Two 6003 ball bearings with C3 play carry a drone's rotor. Their outer rings are held apart by an aluminium spacer 26.00 ± 0.02 mm long. Your part goes between the inner rings.

It slides over a 17 mm shaft. The bearings are pressed onto that shaft (k5) and into an aluminium housing (M7), where retaining compound holds them; the two fits use up part of their play. The inner rings' faces are 22.8 mm across, and the outer spacer's bore is 30 mm. One screw clamps the inner rings and this part together with about 4 kN. That clamping has to take the play out of the pair without overloading the balls.

Speed is up to 2,350 rpm. The motor around it warms up in every flight, the housing to about 55 °C. Four rotors on each of 400 craft make 1,600 a year.

If this spacer is slightly shorter than the outer one, the screw draws the inner rings toward each other until the balls touch. The one that every pair is tried with first is 25.95 mm, also held to ±0.02. The difference then lies between 0.01 and 0.09 mm, and the clamping squeezes this ring about 0.01 mm shorter still, so there is always some take-up and never a large one.

On its own, that length does not take the play out of every pair. A loose 6003 with C3 has 11 to 25 µm of radial play. The two fits use up about 12 µm, and the 13 µm that may be left let the shaft move about 0.10 mm endwise. A take-up of 0.02 mm leaves 0.08 mm of that. Even a middling pair, with 0.07 mm, keeps about 0.01 mm at the nominal lengths. Warmth adds to it: at 55 °C the aluminium has let go of the outer rings, about 5 µm of radial play comes back, and the loosest pair has about 0.12 mm of end play.

One length can't suit all pairs, so the program builds eleven, from 25.95 down to 25.85 mm in steps of 0.01 mm. Each is turned to ±0.02, and they are then sorted by measured length. The right one must be found before the outer rings are bonded in, because this ring is then shut in between the bearings and pulling them spoils the balls. So clamp each pair dry first, on its own shaft, with a sleeve in the rotor's place and a plate that holds the outer rings against their stop. Measure the end play at 55 °C, then warm the housing further and draw the pair out on its shaft. Where there was play, swap this spacer for one shorter by that play plus 0.02 mm. In the loosest pair that presses the balls with about 0.4 kN when cold, well under the bearing's static rating of 3.25 kN.

It is aluminium because the outer spacer is. A steel ring would grow about 0.012 mm less over 40 K and shift the preload as the motor warms. Turning from 7075 bar gives both faces and the bore on one axis.

The bore is 17.2 mm, so it slips over the shaft. The outside is 22 mm, inside the rings' 22.8 mm faces and 4 mm clear of the outer spacer. With 0.3 mm chamfers the contact area is 111 mm², and 4 kN presses on it with 36 MPa.

CAD program (build123d, mm):

```python
"""Inner spacer."""

from build123d import *

SHAFT_D = 17
BEARING_W = 10
BEARING_Z = (36, 72)
PRELOADS = [n / 100 for n in range(5, 16)]  # how much shorter than the outer spacer; each pair gets the length that suits its measured play


def turned(profile):
    """Revolves a half section of (diameter, z) about z."""
    with BuildSketch(Plane.XZ) as section:
        Polygon(*[(d / 2, z) for d, z in profile], align=None)
    revolve(section.sketch, Axis.Z)


def ring_profile(outside, inside, height, edge=0.3):
    return [(inside + 2 * edge, 0), (outside - 2 * edge, 0), (outside, edge), (outside, height - edge), (outside - 2 * edge, height),
            (inside + 2 * edge, height), (inside, height - edge), (inside, edge)]


SPACER_L = BEARING_Z[1] - BEARING_Z[0] - BEARING_W

def make_inner_spacer(preload):
    with BuildPart() as piece:
        turned(ring_profile(22, SHAFT_D + 0.2, SPACER_L - preload))
    return piece.part


INNER_SPACERS = [make_inner_spacer(preload) for preload in PRELOADS]

result = INNER_SPACERS[0]  # the longest, with which every pair is first clamped dry
```
